An indexing gearbox has an upright output shaft, and this part holds its upper bearing and seal in the housing's top. Heights are from the housing's top face, on the shaft axis.

- Housing: 0.3 mm shim on top; ten M5 threads on 112; bore 100 H7 from -12 to -27, widened to 102 above that and drained at one end. A 96x2 O-ring seals the bore. Grease arrives through its wall at -21.5 and must reach the bearing with the part fitted in any of ten positions.
- Bearing cup: 90x17, back face at -24, entered from below.
- Seal: 50x72x8, changed from above.
- Output flange: 90 across, underside at -7. The dial on it turns at +10.

Keep within 150 mm across. The bearing pushes 5.3 kN sideways and 1.9 kN upward. Water and cleaner run in round the flange and must not stand on the seal. We build 600 a year.

Bearing, grease, seal and waste water all meet in this ring, so its steps follow their order from bottom to top. It is sand cast in iron; the 99.98 mm spigot and the 90 mm bearing seat are turned in one chucking, which keeps them on one axis.

The cup backs against a shoulder 5 mm wide. Above it lies an 80 mm grease room, then a 2 mm lip that carries the seal. A channel round the spigot leads grease to two 3 mm holes, whichever way the cover is turned. The O-ring groove sits between this channel and the wet upper part of the bore.

The top opening is 91 mm, 0.5 mm clear of the flange all round. Four 5 mm holes reach 0.5 mm below the seal's top face, so water drains outward before it can stand there.

The rim is 125 mm across and ends 2 mm under the dial. Counterbores 5.2 mm deep therefore sink the 5 mm screw heads.

The model, in build123d:

```python
"""Output cover. Grease comes round the channel into the room between bearing and seal.

Z is measured upward from the housing's base, so the housing's top face, the brief's datum, lies at HEIGHT.
"""

import math
from collections import namedtuple
from build123d import *

HEIGHT = 170
EDGE = 1
BREAK = 0.5
SLIP = 0.02
TRACK_UNDER = 0.1  # seal tracks are h11, so that a cone passes without scoring them
BORE_D = 100
WEEP_D = 5
GREASE_Z = 148.5
Screw = namedtuple("Screw", "d length head key hole cbore sink")
COVER_SCREW = Screw(5, 12, 8.5, 4, 5.5, 10, 5.2)
Bearing = namedtuple("Bearing", "bore od width cone cup corner roller rollers angle lean apex reach")
LARGE = Bearing(50, 90, 21.75, 20, 17, 1.5, 9.4, 20, 15.996, 14.12, -127.99, 143.474)  # 30210
Seal = namedtuple("Seal", "track od width dust_lip")
OUTPUT_SEAL = Seal(LARGE.bore - TRACK_UNDER, 72, 8, True)
GLAND_W = 2.65
GLAND_DEPTH = 1.6
COVER_D, COVER_TOP = 125, HEIGHT + 8
FLANGE_D = 90
FLANGE_UNDER = 163
COVER_CIRCLE, COVER_HOLE, SHIM_T = 112, 66, 0.3  # the shim is picked to bring the cam followers on the output shaft level with the gearbox's cam
SEAL_Z = 161
UPPER_CUP_Z = 146
GREASE_ROOM = 80
GREASE_ROOM_Z = 151
GREASE_HOLE = 3
CHANNEL_W = 4.15
COVER_GLAND_Z = 153.5
COVER_BOTTOM = UPPER_CUP_Z - LARGE.cup
COVER_OUT = [(BORE_D - SLIP, COVER_BOTTOM, EDGE), (BORE_D - SLIP, HEIGHT + SHIM_T), (COVER_D, HEIGHT + SHIM_T), (COVER_D, COVER_TOP, EDGE)]
COVER_ABOVE = [(FLANGE_D + 1, COVER_TOP, BREAK), (FLANGE_D + 1, SEAL_Z), (OUTPUT_SEAL.od, SEAL_Z, BREAK),
               (OUTPUT_SEAL.od, SEAL_Z - OUTPUT_SEAL.width), (COVER_HOLE, SEAL_Z - OUTPUT_SEAL.width)]
COVER_BELOW = [(LARGE.od, COVER_BOTTOM, BREAK), (LARGE.od, UPPER_CUP_Z), (GREASE_ROOM, UPPER_CUP_Z),
               (GREASE_ROOM, GREASE_ROOM_Z), (COVER_HOLE, GREASE_ROOM_Z)]
Radial = namedtuple("Radial", "circle z count d depth")
GREASE_WAYS, WEEP_WAYS = Radial(BORE_D, GREASE_Z, 2, GREASE_HOLE, 12), Radial(BORE_D, FLANGE_UNDER, 4, WEEP_D, 6)
COVER_SCREWS = list(PolarLocations(COVER_CIRCLE / 2, 10, 90))


def half_section(rows):
    """The half section of a turned piece, with its chamfers and fillets."""
    with BuildSketch(Plane.XZ) as sketch:
        Polygon(*[(row[0] / 2, row[1]) for row in rows], align=None)
        for d, z, size in (row for row in rows if len(row) == 3):
            corner = sketch.vertices().sort_by_distance((d / 2, z, 0))[0]
            chamfer(corner, size) if size > 0 else fillet(corner, -size)
    return sketch.sketch


def drill_round(holes):
    with PolarLocations(holes.circle / 2, holes.count), Locations(Pos(0, 0, holes.z) * Rot(0, 90, 0)):
        Hole(holes.d / 2, holes.depth)


def counterbore(screw):
    CounterBoreHole(screw.hole / 2, screw.cbore / 2, screw.sink)


def groove(d, z, depth=GLAND_DEPTH, width=GLAND_W):
    """Cuts a groove in diameter d from z upward; a negative depth goes outward from a bore."""
    mouth, floor = d + math.copysign(BREAK, depth), d - 2 * depth
    revolve(half_section([(floor, z), (mouth, z), (mouth, z + width), (floor, z + width)]), Axis.Z, mode=Mode.SUBTRACT)


with BuildPart() as cover:
    revolve(half_section(COVER_OUT + COVER_ABOVE + COVER_BELOW[::-1]), Axis.Z)
    groove(BORE_D, COVER_GLAND_Z)
    groove(BORE_D, GREASE_Z - CHANNEL_W / 2, width=CHANNEL_W)
    drill_round(GREASE_WAYS)
    drill_round(WEEP_WAYS)
    with Locations((0, 0, COVER_TOP)), Locations(*COVER_SCREWS):
        counterbore(COVER_SCREW)

result = cover.part
```
